Each leg of a walking toy ends in a bar that runs fore and aft, and two of these feet cross it, one near each end. On every other stride, the two feet on one leg must balance the whole toy.

Datum: on the floor, under the bar's outer face. The bar is 3 mm thick and 10.5 mm high, with its underside 7 mm up. It has a 2.9 × 6 mm mortise centred 12.25 mm up, entered from outside. The wood comes in sheets of 2.7 to 3 mm.

The toy weighs 1.16 N. Its mass centre is 54 mm up and 22.75 mm inboard, and it must stay up on a 5 degree side slope. The other leg's feet, mirrored about that middle, pass over the same ground with 12 mm of lift. Outward there is room for 39 mm.

Pupils fit the feet by hand. 80,000 a year.

Balance fixes the inner wing. On the slope the mass centre moves 54 × tan 5° = 4.7 mm, so the foot must reach at least 22.75 + 4.7 = 27.5 mm inboard. I make it 31 mm, which is good for nearly 9 degrees.

The opposite foot then crosses the same strip, so the wing is kept low. It is 3.9 mm high where the overlap begins and runs out to 0.3 mm at the tip. With 12 mm of lift, 8 mm remains between them. The outer wing is 33 mm long.

A ledge 7 mm up carries the bar, so the weight doesn't hang on the tenon. Outside the bar a boss rises to 19 mm and lies flat against its face, which keeps the foot square to the leg.

The tenon is 3 mm long and 6 mm high, with crush ribs that make it 6.3 mm. It grips on laser-cut edges, not on the plywood's varying thickness, and 0.4 mm chamfers start it in the mortise.

The part in build123d (millimetres):

```python
"""Foot. x runs outward from the leg's outer face. The tenon goes through the bar, which lies on the inner wing."""

from build123d import *

PLY = 3  # basswood three-ply at its nominal size; such sheet measures 2.7 to 3
LEAD_IN = 0.4  # chamfer on every tenon
TENON = 6
RIB_H, RIB_R = 0.15, 1.2  # a crush rib on both cut edges of every tenon: it grips whatever the sheet measures
RIB_PITCH = TENON + 2 * (RIB_H - RIB_R)
BAR_H = 10.5
OUTER_WING, INNER_WING = 33, 31
SEAT_H = 7  # the bar lies on the foot at this height
BOSS_W, BOSS_H, BOSS_R = 6.5, 19, 3.5
OUTER_KNEE = (22, 4.6)
INNER_HOLLOW, INNER_KNEE = (-13, 4.1), (-23, 3)
TIP_H = 0.3

with BuildPart() as foot:
    with BuildSketch() as outline:
        with Locations((0, SEAT_H + BAR_H / 2)):
            Rectangle(PLY, TENON, align=(Align.MAX, Align.CENTER))
        chamfer(outline.vertices().group_by(Axis.X)[0], LEAD_IN)
        with Locations((-PLY / 2, SEAT_H + BAR_H / 2)), GridLocations(0, RIB_PITCH, 1, 2):
            Circle(RIB_R)
        with BuildLine():
            Polyline((-INNER_WING, TIP_H), (-INNER_WING, 0), (OUTER_WING, 0), (OUTER_WING, TIP_H))
            outer = Line((BOSS_W, SEAT_H), OUTER_KNEE)
            TangentArc(OUTER_KNEE, (OUTER_WING, TIP_H), tangent=outer % 1)
            Line((BOSS_W, SEAT_H), (BOSS_W, BOSS_H - BOSS_R))
            RadiusArc((BOSS_W - BOSS_R, BOSS_H), (BOSS_W, BOSS_H - BOSS_R), BOSS_R)
            Polyline((BOSS_W - BOSS_R, BOSS_H), (0, BOSS_H), (0, SEAT_H), (-PLY, SEAT_H))
            inner = Line(INNER_HOLLOW, INNER_KNEE)
            TangentArc(INNER_HOLLOW, (-PLY, SEAT_H), tangent=-(inner % 0))
            TangentArc(INNER_KNEE, (-INNER_WING, TIP_H), tangent=inner % 1)
        make_face()
    extrude(amount=PLY)

result = foot.part
```
